A sleeve joins a reducer's centre shaft to the half shaft of a stair-climbing vehicle's flipper, carries up to 240 N m and keeps the half shaft from sliding out; 240 are needed a year. Measured along the axis from the reducer's middle, the centre shaft has its spline from 59 to 79 mm, and the half shaft has the same spline from 80 to 100, a 20.4 mm neck to 111 and then a 24.97 mm journal; the splines are involute, module 1, 23 teeth, 25 degrees, 24.6 mm over the tips. The reducer ends at 56 mm, a 25.2 x 40 x 2 mm thrust washer lies from 116 to 118, an encoder ring with a 40 mm bore, 10 mm wide, goes on the reducer end of one sleeve, and the reducer may stand 1 mm off the half shaft's axis. Apart from this sleeve, the half shaft rests only in a bush from 388 to 410 mm, about which it can swing.

Both shafts have the same spline, so one broached bore serves both and runs straight through. The sleeve is turned from C45, 40 mm outside to suit encoder ring and thrust washer, and 57 mm long, from 59 to 116 mm.

With half the teeth bearing over 1.8 mm of height and 20 mm of length, 240 N m puts about 51 MPa on the flanks. The 7.5 mm wall sees 22 MPa in torsion. Play of 0.03 mm on each flank lets the shafts stand slightly out of line: 1 mm over the 330 mm from the centre shaft's spline to the bush is 0.06 mm over a spline's 20 mm, and the sleeve's play on both shafts takes it.

The last 6 mm are bored to 25 mm, which cuts the teeth away and centres the sleeve on the half shaft's journal. Thrust face, pilot and bore are finished in one chucking so that they run true to each other.

An M8 cross thread 46.5 mm from the reducer end takes a set screw that reaches into the neck and holds the shaft in. It lies beyond both splines, where the wall carries no torque.

The model, in CadQuery:

```python
"""Coupling sleeve, along z from its reducer end, which lies 59 mm from the reducer's middle."""

import math
import cadquery as cq

FLOOR_RIB_Y = 47
SHAFT_Y0 = 118
READER_STANDOFF = 12
AXIS_D, AXIS_Y0 = 25, 80
SPLINE_MODULE, SPLINE_TEETH, SPLINE_ANGLE, SPLINE_PLAY = 1, 23, 25, 0.03  # involute; the play is on each flank
SPLINE_BORE = 21
SPLINE_MAJOR = 24.9
SPLINE_L = 20
NECK_L = 11
THRUST = (25.2, 40, 2)
COUPLING_D = 40
COUPLING_Y = FLOOR_RIB_Y + READER_STANDOFF
COUPLING_PILOT = 6
COUPLING_L, COUPLING_SCREW_Y = SHAFT_Y0 - THRUST[2] - COUPLING_Y, AXIS_Y0 + SPLINE_L + NECK_L / 2  # its set screw bears in the half shaft's neck and sets the flipper's end play; that shaft's teeth can't pass the screw, which keeps the shaft in


def spline_flank(root, tip, play, count=3):
    """Points (radius, degrees from the tooth's middle) up one flank of a spline tooth."""
    pitch = SPLINE_MODULE * SPLINE_TEETH / 2
    base = pitch * math.cos(math.radians(SPLINE_ANGLE))
    involute = lambda r: math.sqrt((r / base) ** 2 - 1) - math.acos(base / r) if r > base else 0
    radii = [(root + (tip - root) * k / (count - 1)) / 2 for k in range(count)]
    return [(r, math.degrees(math.pi / 2 / SPLINE_TEETH + play / pitch + involute(pitch) - involute(r))) for r in radii]


def spline_section(root, tip, play=0):
    """The section of a spline, with a tooth gap on +x."""
    flank, step = spline_flank(root, tip, play), 360 / SPLINE_TEETH
    section = cq.Workplane("XY").moveTo(*polar(root / 2, step / 2 - flank[0][1]))
    for middle in (step * (k + 0.5) for k in range(SPLINE_TEETH)):
        rising, falling = [polar(r, middle - a) for r, a in flank], [polar(r, middle + a) for r, a in flank[::-1]]
        section = (
            section.threePointArc(*rising[1:])
            .threePointArc(polar(tip / 2, middle), falling[0])
            .threePointArc(*falling[1:])
            .threePointArc(polar(root / 2, middle + step / 2), polar(root / 2, middle + step - flank[0][1]))
        )
    return section.close()


def polar(radius, angle):
    return radius * math.cos(math.radians(angle)), radius * math.sin(math.radians(angle))


sleeve = (
    cq.Workplane("XY")
    .circle(COUPLING_D / 2)
    .extrude(COUPLING_L)
    .faces("<Z").edges().chamfer(0.6)
    .faces(">Z").edges().chamfer(0.3)
    .faces(">Z").workplane().cboreHole(SPLINE_BORE, AXIS_D, COUPLING_PILOT)
    .faces("<Z").edges(cq.selectors.RadiusNthSelector(0)).chamfer(0.8)
    .faces(">Z").edges(cq.selectors.RadiusNthSelector(0)).chamfer(0.6)
)
sleeve = sleeve.cut(spline_section(SPLINE_BORE, SPLINE_MAJOR, SPLINE_PLAY).extrude(COUPLING_L))
screw_hole = cq.Workplane("YZ", origin=(0, 0, COUPLING_SCREW_Y - COUPLING_Y)).circle(8 / 2).extrude(COUPLING_D)

result = sleeve.cut(screw_hole)
```
